Behind the connector panel of a robot's base there is a window in the casting, and splashes must not get in round it.

- The window is two overlapping rectangles with 3.2 mm corners. From the base's middle and its underside, the larger spans ±25.3 mm across and 24.5 to 57.5 mm up. The smaller spans −13 to 18 mm across and 15.6 to 33.6 mm up.
- A rebate runs round it, 2.4 mm wide and 1.6 mm deep, open toward the window.
- The panel is 1.5 mm steel. Four M3 screws outside the rebate draw it down until it touches the casting.
- Dealers take the panel off for repairs, so the seal has to work again afterwards.
- Coolant mist, IP54; 300 a year.

The panel stops on metal, so the rebate alone sets the squeeze. A 2 mm sheet in 1.6 mm of depth is pressed by 20%. Only four screws press a thin panel here, so the rubber must be soft: silicone of 30 Shore A. The common sheet of 60 Shore A is about three times as stiff, and would bow the panel that much more between its screws. Silicone also springs back when the panel comes off.

The ring is 2 mm wide. It starts 0.1 mm outside the window's edge and ends 0.3 mm short of the rebate's outer wall, so it drops in without stretching. Squeezed rubber keeps its volume: 2 × 2 / 1.6 = 2.5 mm wide, a little more than the rebate. The excess can bulge into the open window and doesn't hold the panel off its seat.

The outline follows both rectangles in one closed ring without a joint. It is laser cut from sheet, which needs no mould or die for 300 a year.

The part in build123d (millimetres):

```python
"""Panel gasket. It lies in a rebate inside the screws; the panel seats on metal. Flat, with x along the robot's y and y along its z."""

from build123d import *

GASKET_INSET = 0.6
PAD_X = -78
FLAT_SEAL = 2
PANEL_WINDOW, PANEL_LAND = (((0, 41), (50.6, 33)), ((2.5, 24.6), (31, 18))), 2.4  # two rectangles: middle in y and z, size; the rebate round them


def panel_window(more=0):
    with BuildSketch(Plane.YZ.offset(PAD_X)) as window:
        for middle, (wide, high) in PANEL_WINDOW:
            with Locations(middle):
                RectangleRounded(wide + 2 * more, high + 2 * more, 3.2 + more)
    return window.sketch.face()


with BuildPart() as gasket:
    with BuildSketch():
        add(Plane.YZ.offset(PAD_X).to_local_coords(panel_window(PANEL_LAND - GASKET_INSET / 2)))
        add(Plane.YZ.offset(PAD_X).to_local_coords(panel_window(0.1)), mode=Mode.SUBTRACT)
    extrude(amount=FLAT_SEAL)

result = gasket.part
```
